The sliding block of a peristaltic pump head needs a front cover, which also guides its lever. All in mm: x across and y up from the rotor axis, z forward from the mounting face.
- Seats on the block at z 32.5. Four 2.9 tapping screws come from behind at x ±30, y 17 and 32, as far as z 38.9.
- Camshaft at y 38.5: journal 6 across, z 39.4 to 43, loaded with up to 70 N.
- Lever: 5 round, at z 36. It swings 180° over the top and stops level on both sides. A hand may push 50 N at 57 from the axis.
- Keeps in two retainers at x ±39, with fronts at z 32.3.
- Clears the track's wall, 29.5 outside radius, to z 39.9.
- Meets a fixed roof below, rising at 29° from y 0.8 at x ±44 to a ridge rounded at radius 22, whose top is at y 22.
- Carries a 0.3 label above y 32.
- Ethanol wiping; 3,000 a year.

This cover is a bearing, a lever stop and a lid in one, so I mould it in PPS with 40% glass, which is stiff and stands ethanol.

Above y 36 the 2.5 mm rim is cut away from z 32.5 to 39.5. The lever swings through there with 1 mm free in front and behind. On each side it comes down on a ledge at y 36. A 50 N push puts 50 × 57 / 43 = 66 N on the ledge's outer end, where the side wall backs it.

The front plate is 4 mm thick. The journal's 6.2 mm bore can then run to z 43.5 and still leave 2.2 mm under the label's recess.

Four bosses with 2.55 mm pilot holes give the screws 6.4 mm of thread. A 1.6 mm rib on each side ends 0.2 mm in front of the retainer and keeps it in its pocket. The lower edge follows the fixed roof with a seam of about 0.7 mm, so the two don't rub when the block comes down.

CAD program (CadQuery, mm):

```python
"""Block face."""

from math import cos, radians, tan
import cadquery as cq

DRAFT = 0.6
BOTH = (1, -1)
HALF, BELLY, BELLY_R, SHELL = 44, 30.5, 22, 2.5
EAVE = 1.5
PITCH = 29
APEX_R = 22
ARCH_TOP, ARCH_R, ARCH_CORNER = 60.5, 85, 20
BLOCK_FRONT = 32.5
PLATE_Z = 42
FACE_Z = 46
PILOT_D = 2.55
SLIDES_AT = [(a * 30, y) for a in BOTH for y in (17, 32)]
LABEL_T, LABEL_LOW, LABEL_MARGIN = 0.3, 32, 3
LEVER_Y = 38.5
LEVER_D = 5
PIVOT_D = 6
PIVOT_Z = 39.5
PIVOT_END = 43
RUNNING = 0.2
STEM_X = 39


def prism(outline, z0, z1, taper=DRAFT):
    """An outline at z0, drawn out to z1; it narrows on the way by its draft."""
    return cq.Workplane("XY", origin=(0, 0, z0)).placeSketch(outline).extrude(z1 - z0, taper=taper)


def pins(places, d, z0, z1, taper=DRAFT):
    """Round bosses or holes, d across at z0."""
    return prism(cq.Sketch().push(places).circle(d / 2), z0, z1, taper)


def gable(inset=0):
    """Outline of the fixed roof below, raised by 0.7 for the seam."""
    half, slope = HALF - inset, tan(radians(PITCH))
    eave = EAVE + inset * (slope - 1 / cos(radians(PITCH)))
    return (
        cq.Sketch()
        .polygon([
            (-half, inset - BELLY),
            (half, inset - BELLY),
            (half, eave),
            (0, eave + half * slope),
            (-half, eave),
            (-half, inset - BELLY),
        ])
        .vertices("<Y")
        .fillet(BELLY_R - inset)
        .reset()
        .vertices(">Y")
        .fillet(APEX_R - inset)
        .reset()
    )


def arch(inset=0, low=EAVE):
    """Outline of the block's face and of its label."""
    return (
        cq.Sketch()
        .push([(0, ARCH_TOP - ARCH_R)])
        .circle(ARCH_R - inset)
        .reset()
        .push([(0, low + ARCH_TOP / 2)])
        .rect(2 * (HALF - inset), ARCH_TOP, mode="i")
        .reset()
        .vertices(">Y")
        .fillet(ARCH_CORNER - inset)
        .reset()
    )


def patch(x0, x1, y0, y1):
    """A rectangle on the right of the head, and its twin on the left."""
    centres = [(a * (x0 + x1) / 2, (y0 + y1) / 2) for a in BOTH]
    return cq.Sketch().push(centres).rect(x1 - x0, y1 - y0)


floor = LEVER_Y - LEVER_D / 2
channel = (
    cq.Sketch()
    .push([(0, (floor + ARCH_TOP + 1) / 2)])
    .rect(2 * (HALF + 1), ARCH_TOP + 1 - floor)
)

face = prism(arch(), PLATE_Z, FACE_Z).faces(">Z").edges("not <Y").fillet(2)
face = (
    face.union(prism(arch(), PLATE_Z, BLOCK_FRONT))
    .cut(prism(arch(SHELL, -10), BLOCK_FRONT, PLATE_Z))
    .cut(prism(channel, BLOCK_FRONT, PIVOT_Z))  # the lever's channel
    .union(prism(patch(14, HALF - 1, floor - SHELL, floor + 0.1), PLATE_Z, BLOCK_FRONT))
    .union(prism(patch(STEM_X - 1.2, STEM_X + 0.4, EAVE, floor - 1), PLATE_Z, BLOCK_FRONT))  # keeps the retainers in
    .union(pins(SLIDES_AT, 6.5, PLATE_Z, BLOCK_FRONT))
    .cut(pins(SLIDES_AT, PILOT_D, BLOCK_FRONT, PLATE_Z))
    .union(pins([(0, LEVER_Y)], PIVOT_D + 2 * SHELL, PLATE_Z, PIVOT_Z))
    .cut(pins([(0, LEVER_Y)], PIVOT_D + RUNNING, PIVOT_Z, PIVOT_END + 0.5, 0))
)
for end in (BLOCK_FRONT, FACE_Z):
    face = face.cut(prism(gable(-0.1), PLATE_Z, end, -DRAFT))
face = face.cut(prism(arch(LABEL_MARGIN - 0.2, LABEL_LOW - 0.2), FACE_Z, FACE_Z - LABEL_T, 0))

result = face
```
